Wrapped round an incubator chamber 543.4 x 683.4 mm outside, this wall holds 24 mm of water at the sides and below and 41 mm above, vented, with 7.3 kPa at the floor. From the centre line, the cabinet's front and the chamber's middle, it runs from a front panel at y = 2.7 to a back plate ending at y = 527.1; ties already on the chamber are to be welded every 100 mm from y = 50 to 450, at x = -81 and 99 below, z = -179 and 21 on the right, and z = -161 and 39 on the left. Through the top pass a 185 x 140 mm well at x = 122, y = 250, a 50 mm tube at x = -110, y = 290, 12 mm pipes at x = ±260, y = 71, and a 19 mm float boss at x = -30, y = 350, and through the floor a 12 mm drain at x = 200, y = 89; 30 mm bearers stand below at x = ±255, and 3,000 are needed a year.

Permanent contact with water calls for stainless, so I wrap 1.2 mm 304 round the chamber, laser-cut flat with all its holes, bent at four corners and closed by one welded seam. Until that weld, the seam can be sprung open to pass over the ties and then drawn shut.

The size follows the water: 593.8 x 750.8 mm outside and 524.4 mm long. The corners have a 25 mm radius, so the floor is flat out to x = 272 and the bearers, which reach 270, stand on flat sheet.

Thirty 6 mm holes lie over the ties, because once the wall is closed they can be welded only from outside. The longest free span at the floor is then about 215 mm, and the stress 0.0073 x 215² / (2 x 1.2²) = 117 MPa, a little over half the yield.

The holes for the well and the sensor tube are 0.2 mm larger all round, and those for pipes and boss 0.1 mm larger in diameter, so the parts enter freely and the gap can still be welded.

CAD program (CadQuery, mm):

```python
"""Jacket."""

import cadquery as cq

T = 1.2
PORT_X = 260
CHAMBER_W = 541
CHAMBER_H = 681
CHAMBER_D = 498
COVE = 25
PANEL_T = 1.5
WATER, WATER_TOP = 24, 41  # 44.5 L of jacket
STAY_X = 90
STAY_Z = (-170, 30)
PLUG_WELD = 6
PLUG_OFF = 9
PLUG_WELDS = range(-200, 201, 100)
TANK_Y = T + PANEL_T
BACK_Y = TANK_Y + CHAMBER_D
JACKET_W = CHAMBER_W + 2 * WATER + 4 * T
JACKET_LOW, JACKET_TOP = -CHAMBER_H / 2 - WATER - 2 * T, CHAMBER_H / 2 + WATER_TOP + 2 * T
JACKET_Y = BACK_Y + WATER + 2 * T
WELL, WELL_W, WELL_D, WELL_R = (122, 250), 185, 140, 15
WELL_GAP = 0.2
SENSOR, SENSOR_WELL_D = (-110, 290), 50
ELBOW_D = 12
ELBOW_R = 24
ELBOW_LEG = 24
ELBOW_Y = 23
DRAIN_X = 200
DRAIN_Y = 41
FLOAT = (-30, 350)
BOSS_SPIGOT = 19
DUCT_Y = 250
REACH = 3


def pins(plane, spots, diameter):
    """Cutters for a hole at each spot, to reach on both sides of the plane."""
    return plane.pushPoints(spots).circle(diameter / 2).extrude(REACH, both=True)


def level(z):
    return cq.Workplane("XY", origin=(0, 0, z))


def beside(x):
    return cq.Workplane("YZ", origin=(x, 0, 0))


def jacket_block(inset=0):
    return (
        cq.Workplane("XZ", origin=(0, TANK_Y, (JACKET_TOP + JACKET_LOW) / 2))
        .rect(JACKET_W - 2 * inset, JACKET_TOP - JACKET_LOW - 2 * inset)
        .extrude(TANK_Y - JACKET_Y)
        .edges("|Y")
        .fillet(COVE - inset)
    )


bend = ELBOW_LEG + ELBOW_R
well = (
    cq.Workplane("XY", origin=(*WELL, JACKET_TOP))
    .box(WELL_W + 2 * WELL_GAP, WELL_D + 2 * WELL_GAP, 2 * REACH)
    .edges("|Z")
    .fillet(WELL_R + WELL_GAP)
)

part = jacket_block().cut(jacket_block(T))
part = part.cut(well).cut(pins(level(JACKET_TOP), [SENSOR], SENSOR_WELL_D + 2 * WELL_GAP))
for s in (-1, 1):
    part = part.cut(pins(level(JACKET_LOW), [(s * STAY_X + PLUG_OFF, DUCT_Y + y) for y in PLUG_WELDS], PLUG_WELD))
    part = part.cut(
        pins(beside(s * JACKET_W / 2), [(DUCT_Y + y, z - s * PLUG_OFF) for y in PLUG_WELDS for z in STAY_Z], PLUG_WELD)
    )
part = part.cut(pins(level(JACKET_TOP), [(-PORT_X, ELBOW_Y + bend), (PORT_X, ELBOW_Y + bend)], ELBOW_D + 0.1))
part = part.cut(pins(level(JACKET_TOP), [FLOAT], BOSS_SPIGOT + 0.1))
part = part.cut(pins(level(JACKET_LOW), [(DRAIN_X, DRAIN_Y + bend)], ELBOW_D + 0.1))

result = part
```
